Two high-voltage rods in an ion source stand on a deck and end in spring contacts, each pressed with 3.5 N. They need steadying 137 mm above the deck. The same part should tie the tops of five frame posts together. Positions are radius and angle about the source's axis.
- Posts: 8 mm across, at 115 mm, 90° and every 72°. An M4 screw clamps the part between each post and the bracket on top, and leaves at most 4 mm for it.
- Rods: in ceramic sleeves 13 mm across, at 100 mm, 185.5° and 279.5°. The sleeves are lowered through the part once it is in place and must not be squeezed.
- Coil: live at RF, reaching 88.2 mm beside the rods; keep at least 1 mm.
- Combs reach 108 mm at the posts' angles; the shell's bore is at 121 mm.
- Vacuum, 150 °C bake.
- Quantity: 120 a year.

Posts and rods all cross one plane, so a flat ring with two eyes does both jobs. It is laser cut from 2 mm 304L sheet, holes included, and needs no further shaping.

The ring runs from 110 to 120 mm radius. That clears the combs by 2 mm and the shell by 1 mm, and leaves 2.75 mm of steel on each side of the 4.5 mm screw holes.

The eyes reach inward to the rods. Their holes are 13.8 mm, 0.4 mm clear of the sleeve all round, so the ceramic slides in freely and isn't gripped, yet a rod can't lean far. Each eye is 19 mm across, which leaves a 2.6 mm rim and keeps its inner edge at 100 − 9.5 = 90.5 mm, 2.3 mm from the coil.

The forces are a few newtons and act mostly in the sheet's own plane, where it is stiffest.

The model, in FreeCAD:

```python
"""Rod stay."""

import math

import FreeCAD as App
import Part
from FreeCAD import Vector


def spaced(count, first):
    return [first + 360 * i / count for i in range(count)]


CLEAR = {2.5: 2.9, 3: 3.4, 4: 4.5, 5: 5.5}
COMB_ANGLES = spaced(5, 90)
ACCEL_POST = 262.5
SCREEN_POST = 202.5
FRAME_R = 115
FRAME_SCREW = 4
STAY_T, STAY_W, EYE_D, EYE_HOLE = 2, 10, 19, 13.8
ROD_R, ROD_TURN = 100, 17  # each rod stands 17 degrees round from the grid terminal that its contact presses on
ROD_ANGLES = (ACCEL_POST + ROD_TURN, SCREEN_POST - ROD_TURN)
Z_AXIS = Vector(0, 0, 1)


def polar(r, angle, z=0):
    a = math.radians(angle)
    return Vector(r * math.cos(a), r * math.sin(a), z)


def circle_of(r, angles, z=0):
    return [polar(r, a, z) for a in angles]


ring = Part.makeCylinder(FRAME_R + STAY_W / 2, STAY_T).cut(
    Part.makeCylinder(FRAME_R - STAY_W / 2, STAY_T)
)
ring.rotate(Vector(0, 0, 0), Z_AXIS, ROD_ANGLES[0])  # the seam of the bore falls inside an eye

# an eye on the x axis: round towards the centre, square into the ring
r = EYE_D / 2
nose = Part.Arc(Vector(ROD_R, r, 0), Vector(ROD_R - r, 0, 0), Vector(ROD_R, -r, 0)).toShape()
sides = Part.makePolygon([
    Vector(ROD_R, -r, 0),
    Vector(FRAME_R, -r, 0),
    Vector(FRAME_R, r, 0),
    Vector(ROD_R, r, 0),
])
eye = Part.Face(Part.Wire([nose] + sides.Edges)).extrude(Vector(0, 0, STAY_T))
eyes = [eye.rotated(Vector(0, 0, 0), Z_AXIS, a) for a in ROD_ANGLES]
stay = ring.multiFuse(eyes).removeSplitter()

holes = [Part.makeCylinder(EYE_HOLE / 2, STAY_T + 2, p) for p in circle_of(ROD_R, ROD_ANGLES, -1)]
holes += [
    Part.makeCylinder(CLEAR[FRAME_SCREW] / 2, STAY_T + 2, p)
    for p in circle_of(FRAME_R, COMB_ANGLES, -1)
]

result = stay.cut(holes)
Part.show(result)
```
